Front half of the gear case that rocks a toy's head. Datum: the neck pin's axis, x to the toy's left, y up; z forward from the joint with the rear half.
- Shared outline, corners rounded 5: (±17, 7.25), (28, 18), (28, 67), (−26, 67), (−43, 49), (−43, 27).
- 2.9 mm tapping screws run from the front into the rear half at (21, 60), (−21.5, 59.5), (21, 22), (−22, 21).
- 2 mm steel pins end at z 9.5 at (11.3, 38.5), (9.0, 51.5), (−4.2, 51.5). Their gears' front faces are at z 7.3, 0.3 and −3.7.
- A crank at (0, 25) has an 11.4 mm journal from z 8.8 to 13.5 and carries 6 N. A lever swings from z 14.5.
- The column below clamps the case at z 0 to 2.4, inside a width of 31 mm. Its screws, also 2.9 mm, pass at (±10, 0), the 6 mm neck pin at (0, 0). The pin has an 8.4 mm collar from z −1.5 to −0.1, which the case must keep from moving forward.
- The toy gets dropped.
- 100,000 a year.

The part is an ABS tray, 11 mm deep with 2 mm walls, which the core forms in one straight pull.

Three bosses hold the front ends of the gear pins. Each ends 0.2 mm before its gear, so it also sets the end play. The crank's journal runs directly in the case, in an 11.65 mm bore. A 2 mm wall would be a short bearing beside a load that acts in front of it, so a collar lengthens the bore to 4.2 mm. It ends at z 13.2 and clears the lever by 1.3 mm.

A tab of 30.2 by 14 mm, 2.4 mm thick, reaches down into the column and is clamped there by the screws that pass through it. The hole for the neck pin is 6.6 mm, so the pin never loads the case sideways. The tab around the hole still stops the pin's 8.4 mm collar. In a fall, the whole drive swings on this tab. Two upright flanges along its edges stiffen it.

The model, in CadQuery:

```python
"""Gear case front. The origin lies 135 mm below the neck pin's axis, so y is 135 more than in the brief.
The spine is the column that clamps the case."""

import math
import cadquery as cq


def both(*places):
    """Each place, and its mirror image across the middle."""
    return [(side * p[0], *p[1:]) for p in places for side in (1, -1)]


def polar(start, length, angle):
    return start[0] + length * math.cos(math.radians(angle)), start[1] + length * math.sin(math.radians(angle))


THIN = 2.4
DRAFT, RIB_DRAFT = 1, 0.6
BOSS = 6.4
CLEAR = 3.2
NECK_Z = 135
SPINE_W = 36
SPINE_HALF = 11
SPINE_TOP = 142
SPINE_UPPER = both((10, NECK_Z))
NECK_PIN_D = 6
CRANK_ARM = 25
PINION = 10
WHEEL = 34
FINE, COARSE = 0.6, 0.8  # modules of the first two stages and of the last
CRANK_XY = (0, NECK_Z + CRANK_ARM)
SECOND_WAY = 50
FIRST_WAY = 100
PULLEY_WAY = 180
SECOND_XY = polar(CRANK_XY, COARSE * (PINION + WHEEL) / 2, SECOND_WAY)
FIRST_XY = polar(SECOND_XY, FINE * (PINION + WHEEL) / 2, FIRST_WAY)
PULLEY_XY = polar(FIRST_XY, FINE * (PINION + WHEEL) / 2, PULLEY_WAY)
SECOND_LEVELS, FIRST_LEVELS, PULLEY_LEVELS = (-3.2, -0.2, 7.3), (-7.2, -4.2, 0.3), (-12.2, -8.2, -3.7)  # rear face, step, front face
CRANK_LEVELS = (3, 6.8, 8.8, 13.5, 18)
CRANK_D = 11.5
GEAR_PIN = (2, 26)
GEAR_PIN_AT = -16.5
GEAR_BOSS = 4.2
CASE_WALL = 2
CASE_FRONT = 11
CASE_OUTLINE = [(-17, SPINE_TOP + 0.25), (17, SPINE_TOP + 0.25), (28, 153), (28, 202), (-26, 202), (-43, 184), (-43, 162)]
CASE_SCREWS = [(21, 195), (-21.5, 194.5), (21, 157), (-22, 156)]


def lean(height, draft=DRAFT):
    return abs(height) * math.tan(math.radians(draft))


def turned(*profile):
    """A body turned about the z axis from (radius, z) points."""
    return cq.Workplane("XZ").polyline(profile).close().revolve(360, (0, 0, 0), (0, 1, 0))


def at(places, body):
    """A copy of the body at each place."""
    return cq.Workplane("XY").pushPoints(places).eachpoint(lambda loc: body.val().moved(loc))


def post(d, tip, root, draft=RIB_DRAFT):
    """A round boss, d across at its tip and wider toward its root."""
    return turned((0, tip), (d / 2, tip), (d / 2 + lean(root - tip, draft), root), (0, root))


def hole(d, floor, mouth, draft=0):
    """A cored hole, d across at its floor."""
    return post(d, floor, mouth, draft)


def pilot(d, floor, mouth, draft=RIB_DRAFT):
    """A cored hole with a lead-in, d across at its mouth."""
    lead = math.copysign(0.35, floor - mouth)
    return turned((0, floor), (d / 2 - lean(floor - mouth - lead, draft), floor), (d / 2, mouth + lead), (d / 2 + 0.35, mouth), (0, mouth))


def bore(d, floor, mouth):
    """A seat with a lead-in and no draft, for a pin or shaft."""
    return pilot(d, floor, mouth, draft=0)


GEAR_SHAFTS = [(SECOND_XY, SECOND_LEVELS), (FIRST_XY, FIRST_LEVELS), (PULLEY_XY, PULLEY_LEVELS)]


def case_outline(inset=0):
    outline = cq.Wire.makePolygon([cq.Vector(*p) for p in CASE_OUTLINE], close=True)
    outline = outline.fillet2D(5, outline.Vertices())
    if inset:
        outline = outline.offset2D(-inset)[0]
    return cq.Workplane("XY").newObject([outline]).toPending()


def case_half(level):
    """A tray from the parting to that level, with the bosses for the four screws and the gear pins."""
    floor = level - CASE_WALL
    tray = case_outline().extrude(level, taper=DRAFT)
    tray = tray.cut(case_outline(CASE_WALL).extrude(floor, taper=DRAFT))
    tray = tray.union(at(CASE_SCREWS, post(BOSS, 0, floor + 1)))
    for place, levels in GEAR_SHAFTS:
        tray = tray.union(at([place], post(GEAR_BOSS, levels[-1] + 0.2, floor + 1)))
    return tray


case = case_half(CASE_FRONT)

# the tab that the spine's halves clamp
tab = (
    cq.Workplane("XY", origin=(0, NECK_Z + 2, 0))
    .rect(SPINE_W - 2 * THIN - 1, 14)
    .extrude(THIN)
    .edges("|Z")
    .fillet(2)
)
case = case.union(tab)

# flanges that stiffen it against a fall
root, tip = THIN - 0.5, SPINE_HALF - THIN - 0.3
grown = 2 * lean(tip - root, RIB_DRAFT)
flange = (
    cq.Workplane("XY", origin=(0, 0, root))
    .rect(1.4 + grown, 11.6 + grown)
    .extrude(tip - root, taper=RIB_DRAFT)
)
case = case.union(at(both((SPINE_W / 2 - THIN - 1.3, NECK_Z + 3)), flange))

case = case.cut(at(SPINE_UPPER, hole(CLEAR, 0, THIN)))
case = case.cut(at([(0, NECK_Z)], hole(NECK_PIN_D + 0.6, 0, THIN)))  # only the spine bears the pin sideways; the tab stops its collar

case = case.union(at([CRANK_XY], post(CRANK_D + 3.6, CRANK_LEVELS[3] - 0.3, CASE_FRONT)))
case = case.cut(at([CRANK_XY], bore(CRANK_D + 0.15, CASE_FRONT + 3, CASE_FRONT - CASE_WALL)))

case = case.cut(at(CASE_SCREWS, hole(CLEAR, CASE_FRONT, 0, RIB_DRAFT)))
for place, levels in GEAR_SHAFTS:
    floor, mouth = GEAR_PIN_AT + GEAR_PIN[1] + 0.2, levels[2] + 0.2
    case = case.cut(at([place], pilot(GEAR_PIN[0] + 0.02 + 2 * lean(floor - mouth, RIB_DRAFT), floor, mouth)))

result = case
```
